Spinning at 3,000 rpm just above the grass, this part carries three swinging mower blades on M4 shoulder screws at a radius of 78 mm. Measured upward from the blades' plane, the screws' shoulders seat at z 1.2. A metal hub above has a 38 mm flange at z 3.7, a 15.8 mm spigot that reaches down to z 1.2, and three M4 threads on a 28 mm circle. Each blade pulls outward with 23 N and may strike stones, a fixed guard overhead comes down to z 11 at its screw heads, and 20,000 are made a year.

The disc has to be light, tough against stones and smooth below. Glass-filled nylon, injection moulded, suits that. At the rim, 27 m/s and 1,360 kg/m³ give a hoop stress of only about 1 MPa.

The underside is flat at z 1.2, so grass finds little to catch on and the blades can swing back beneath it. All stiffening is on top: a 2.5 mm plate, a rim 7 mm high, a ring outside the hub and six ribs. Every second rib runs out to a blade.

Nylon threads would wear with each blade change, so 10 mm bosses take melted-in M4 brass inserts. The bosses are closed on top and end at z 10.2. The guard's screw heads lie further in, above lower ribs.

The disc is 172 mm across, which covers the pivots by 8 mm. A 16 mm bore centres it on the hub's spigot.

The model, in CadQuery:

```python
"""Blade disc."""

import math
import cadquery as cq

DISC_R = 86
BLADE_PIVOT_R = 78
HUB_PCD = 28
DISC_Z = 1.2


def turned(*profile):
    """A solid of revolution about Z through (radius, height) points."""
    return cq.Workplane("XZ").polyline(profile).close().revolve(360, (0, 0, 0), (0, 1, 0))


def ring(outer, inner, z0, z1, draft=0.0):
    """A tube whose wall thins toward z1 by the draft."""
    lean = abs(z1 - z0) * math.tan(math.radians(draft))
    return turned((inner / 2, z0), (outer / 2, z0), (outer / 2 - lean, z1), (inner / 2 + lean, z1))


def level(z):
    return cq.Workplane("XY", origin=(0, 0, z))


HUB_FACE = DISC_Z + 2.5
RIB_START, RIB_END = 24, DISC_R - 1

disc = turned(
    (8, DISC_Z),
    (DISC_R, DISC_Z),
    (DISC_R - 0.2, DISC_Z + 7),
    (DISC_R - 2, DISC_Z + 7),
    (DISC_R - 2.2, HUB_FACE),
    (8, HUB_FACE),
)

ribs = (
    level(DISC_Z + 1)
    .polarArray((RIB_START + RIB_END) / 2, 0, 360, 6)
    .rect(RIB_END - RIB_START, 1.8)
    .extrude(HUB_FACE + 3.5 - (DISC_Z + 1), taper=0.6)
)

pivots = level(DISC_Z + 1).polarArray(BLADE_PIVOT_R, 0, 360, 3).circle(5).extrude(8, taper=1)
pivot_holes = level(DISC_Z).polarArray(BLADE_PIVOT_R, 0, 360, 3).circle(2.5).extrude(7)
hub_holes = level(DISC_Z).polarArray(HUB_PCD / 2, 0, 360, 3).circle(2.25).extrude(HUB_FACE - DISC_Z)

result = (
    disc
    .union(ring(50, 46, HUB_FACE, HUB_FACE + 4, 1))
    .union(ribs)
    .union(pivots)
    .cut(pivot_holes)
    .cut(hub_holes)
)
```
